- Two of these hold a target drone's launcher hook upright on its belly plate, one on each side of the hook. 300 a year.
- Datum: the corner where the hook's side meets the plate's top, midway between the hook's bolts.
- The hook is a 6 mm aluminium plate with M5 bolts 15 mm to either side of the middle, 15 mm up. These bolts also pass through both parts.
- The plate is 9 mm plywood, with M5 bolts 24 mm to either side of the middle, 16 mm out from the corner.
- The launcher pulls the hook forward with 1,350 N, about 73 mm below its bolts.
- A payload floor lies 31 mm above the plate.

If the hook's bolts take the whole tipping moment, each carries 1,350 × 73 / 30 = 3.3 kN. Shared between two angles, that is 1.65 kN on a 5 mm bolt in a 4 mm wall, or about 83 MPa of bearing. 6061-T6 carries this easily.

Standard equal angle of 25 × 25 × 4 mm has the right shape already, so the piece is only sawn to 64 mm and drilled. Its height of 25 mm stays 6 mm under the floor. Bending sheet would add a step and gain nothing.

All four holes are 5.5 mm. The plate's bolts stand 9 mm further from the middle than the hook's, so heads and nuts on one leg stay out of line with those on the other. The part is symmetrical end for end, and the same piece fits both sides of the hook.

The part in build123d (millimetres):

```python
"""Hook angle."""

from build123d import *

UP = (Align.CENTER, Align.CENTER, Align.MIN)
DOWN = (Align.CENTER, Align.CENTER, Align.MAX)


def drilled(piece, holes):
    with BuildPart() as done:
        add(piece)
        for place, d, depth in holes:
            with Locations(place * Pos(0, 0, 3)):
                Cylinder(d / 2, depth + 3, align=DOWN, mode=Mode.SUBTRACT)
            with Locations(place * Pos(0, 0, -depth) * Rot(180, 0, 0)):
                Cone(d / 2, 0, 0.3 * d, align=UP, mode=Mode.SUBTRACT)
    return done.part


NOSE_FRAME = (432, 6)
GEAR_FRAME = (556, 9)
GEAR_Z = -69
GEAR_PLATE = (NOSE_FRAME, GEAR_FRAME, GEAR_Z, 9, (22, 56), 16)


def deck_top(deck):
    return deck[2] + deck[3]


HOOK_T = 6
HOOK_BOLT_X = (468, 498)
ANGLE_BOLT_X = (459, 507)
ANGLE_LEG, ANGLE_T, ANGLE_X, ANGLE_BOLT_Y, HOOK_BOLT_Z = 25, 4, (451, 515), 19, deck_top(GEAR_PLATE) + 15
ANGLE_MID = sum(ANGLE_X) / 2


def angle_holes():
    return [*((Pos(x - ANGLE_MID, ANGLE_BOLT_Y - HOOK_T / 2, ANGLE_T), 5.5, 5) for x in ANGLE_BOLT_X),
            *((Pos(x - ANGLE_MID, ANGLE_T, HOOK_BOLT_Z - deck_top(GEAR_PLATE)) * Rot(-90, 0, 0), 5.5, 5) for x in HOOK_BOLT_X)]


size = (ANGLE_LEG, ANGLE_LEG, ANGLE_T)
half = (ANGLE_X[1] - ANGLE_X[0]) / 2
holes = angle_holes()

wide, high, t = size
with BuildPart() as angle:
    with BuildSketch(Plane.YZ):
        Polygon((0, 0), (wide, 0), (wide, t), (t, t), (t, high), (0, high), align=None)
    extrude(amount=half, both=True)

result = drilled(angle.part, holes)
```
